Your part is the sleeve on which a combat robot's weapon rotor turns. It slides over a fixed shaft of 8 mm, and two needle bearings for a 10 mm track run directly on it, at up to 17,000 rpm. A hit loads each bearing with about 1.5 kN.

The rotor's hub is 45.6 mm long. At each end of it lie a 1 mm steel washer and a 2 mm bronze washer, both loose round the sleeve. Outside these, a flat hardened washer with an 8 mm bore bears on the sleeve's end. A nut on the shaft clamps the sleeve between those outer washers and the two side plates, which it must hold parallel. The rotor needs 0.3 to 0.5 mm of end float. The bearings are oiled before each match. Two are needed each year.

Needles running straight on the sleeve need a hard, true surface, so it is 100Cr6: turned with stock left, hardened to 60 HRC and ground.

The length sets the rotor's float: 45.6 mm of hub, two pairs of washers at 3 mm each, and 0.4 mm of play make 52 mm. Because this is a ground length, the float doesn't depend on how far the nut is tightened. The ends are ground too, since they set the side plates parallel.

The outside is 10 mm to h6 for the needles. The bore is 8.02 mm, which slides over the shaft and leaves a wall of 0.99 mm. That thin wall relies on the shaft inside it for support, so the clearance stays small.

All four edges have 0.2 mm chamfers. They help the needles and the shaft to enter. Larger ones would eat into a clamping face that is only 0.6 mm wide.

The part in build123d (millimetres):

```python
"""Race. The needles' inner raceway."""

from build123d import *

BLADE_T = 12
HUB_FLANGE_T = 13
HUB_BOSS_L = 4
RACE_D, RACE_BORE, RACE_CHAMFER = 10, 8.02, 0.2  # 60 HRC, ground to h6; the shaft clamps it between the uprights, which it spaces and squares
THRUST_WASHER_T = 1
BRONZE_T = 2
THRUST_T = 2 * THRUST_WASHER_T + BRONZE_T
HUB_FRONT = -BLADE_T / 2 - HUB_FLANGE_T - HUB_BOSS_L
UPRIGHT_IN = -HUB_FRONT + THRUST_T
RACE_L = 2 * (UPRIGHT_IN - THRUST_WASHER_T)

with BuildPart() as race:
    Cylinder(RACE_D / 2, RACE_L)
    Hole(RACE_BORE / 2)
    chamfer(race.edges().filter_by(GeomType.CIRCLE), RACE_CHAMFER)

result = race.part
```
